Short shaft that joins a mitre gear to the hollow crank of a reducer in a robot's wrist. The crank's own bearings carry both; the gear overhangs.

Distances along the shaft from the point where the two gear axes cross:
- Mitre gear: 35 mm bore, occupying 41 to 60 mm, keyway 10 mm wide and 3.2 mm deep. Its teeth take 1,340 N at 33 mm.
- Crank: 55 mm bore, occupying 72 to 135 mm, keyway 10 mm wide and 3.2 mm deep.
- The reducer's carrier has a 72 mm hole round the shaft from 62 mm onward, up to the crank.
- Other gears turn within 23 mm of the crossing point. A cover closes the far side at 148 mm.

Torque is 44 N m at peak, reversing, at about 2,100 rpm in grease. Both neighbours must be locked lengthwise and be removable. 300 per year.

The two bores set the seats: 35 mm for the gear and 55 mm for the crank. A 60 mm collar from 60 to 72 mm parts them. One face locates the gear, so the mesh needs no setting at this end, and the other face stops the crank. The collar clears the carrier's hole by 6 mm.

A circlip beyond each neighbour locks it against the collar. The shaft runs from 36 to 142 mm, clear of the other gears and 6 mm short of the cover.

Bending is small. At the collar, 1,340 × 27 = 36 N m gives 9 MPa on the 34.4 mm that the undercut leaves. The key is the harder-worked place: 44/0.0175 = 2.5 kN, on a flank 2.3 mm deep (the seat's 3 mm, less the shaft's curve) with 6 mm of straight length, is about 180 MPa and reverses. So the shaft is turned from heat-treated 42CrMo4.

The key seats are milled, and the seats ground. The gear's is 0.01 mm tight, and the crank's 0.04 mm loose, so that the crank slides on. A grinding wheel can't reach into a sharp corner, and what it leaves there can hold the gear off its face. So each seat has a turned undercut at the collar, 2.5 mm wide and 0.3 mm deep, with a 0.2 mm radius at its root. The gear's undercut meets only the round end of the key seat, so the key keeps its 6 mm of straight length.

CAD program (CadQuery, mm):

```python
"""Bend stub."""

import cadquery as cq

SLIP = 0.04  # clearance of a spigot or journal, taken off the shaft
TIGHT = 0.01
BEND_Y = -68
CRANK_RECESS = 5
KEY_W, KEY_H, KEY_DEPTH = 10, 6, 3  # keys of DIN 6885, the low form, and the depth of their seats
CLIPS = {35: (33, 1.6, 1.5), 55: (52, 2.15, 2)}  # DIN 471: groove, width, t; by shaft diameter
WRIST_LENGTH = 72
LARGE_MITRE_FRONT, LARGE_MITRE_BACK = 41, 60  # front and back count from the apex
SMALL_MITRE_BACK = 34
SHIM_T = 2
MITRE_SEAT = SMALL_MITRE_BACK + SHIM_T
LEAD = 0.5  # chamfer at both ends


def key_seat(d, middle, length):
    return (
        cq.Workplane("YZ", origin=(d / 2 - KEY_DEPTH, 0, middle))
        .slot2D(length, KEY_W, 90)
        .extrude(KEY_H)
    )


def groove(root, d, start, width):
    return (
        cq.Workplane("XY", origin=(0, 0, start))
        .circle(d / 2 + 1)
        .circle(root / 2)
        .extrude(width)
    )


CRANK_START = 4 - BEND_Y
CRANK_END = WRIST_LENGTH - CRANK_RECESS - BEND_Y
END = CRANK_END + 7
UNDERCUT_W, UNDERCUT_DEPTH, UNDERCUT_R = 2.5, 0.3, 0.2  # at the collar, where the grinding wheel runs out of each seat
GEAR_R, COLLAR_R, CRANK_R = (35 + TIGHT) / 2, 60 / 2, (55 - SLIP) / 2
GEAR_ROOT_R, CRANK_ROOT_R = GEAR_R - UNDERCUT_DEPTH, CRANK_R - UNDERCUT_DEPTH

body = (
    cq.Workplane("XZ")
    .moveTo(0, MITRE_SEAT)
    .lineTo(GEAR_R - LEAD, MITRE_SEAT)
    .lineTo(GEAR_R, MITRE_SEAT + LEAD)
    .lineTo(GEAR_R, LARGE_MITRE_BACK - UNDERCUT_W)
    .lineTo(GEAR_ROOT_R, LARGE_MITRE_BACK - UNDERCUT_W)
    .lineTo(GEAR_ROOT_R, LARGE_MITRE_BACK - UNDERCUT_R)
    .tangentArcPoint((GEAR_ROOT_R + UNDERCUT_R, LARGE_MITRE_BACK), relative=False)
    .lineTo(COLLAR_R, LARGE_MITRE_BACK)
    .lineTo(COLLAR_R, CRANK_START)
    .lineTo(CRANK_ROOT_R + UNDERCUT_R, CRANK_START)
    .tangentArcPoint((CRANK_ROOT_R, CRANK_START + UNDERCUT_R), relative=False)
    .lineTo(CRANK_ROOT_R, CRANK_START + UNDERCUT_W)
    .lineTo(CRANK_R, CRANK_START + UNDERCUT_W)
    .lineTo(CRANK_R, END - LEAD)
    .lineTo(CRANK_R - LEAD, END)
    .lineTo(0, END)
    .close()
    .revolve(360, (0, 0, 0), (0, 1, 0))
)

# each circlip's play lies toward the shaft's end
root, width, t = CLIPS[35]
body = body.cut(groove(root, 35, LARGE_MITRE_FRONT - width, width))
root, width, t = CLIPS[55]
body = body.cut(groove(root, 55, CRANK_END, width))

body = body.cut(key_seat(35, (LARGE_MITRE_FRONT + LARGE_MITRE_BACK) / 2, 16))
body = body.cut(key_seat(55, CRANK_START + 34, 36))

result = body
```
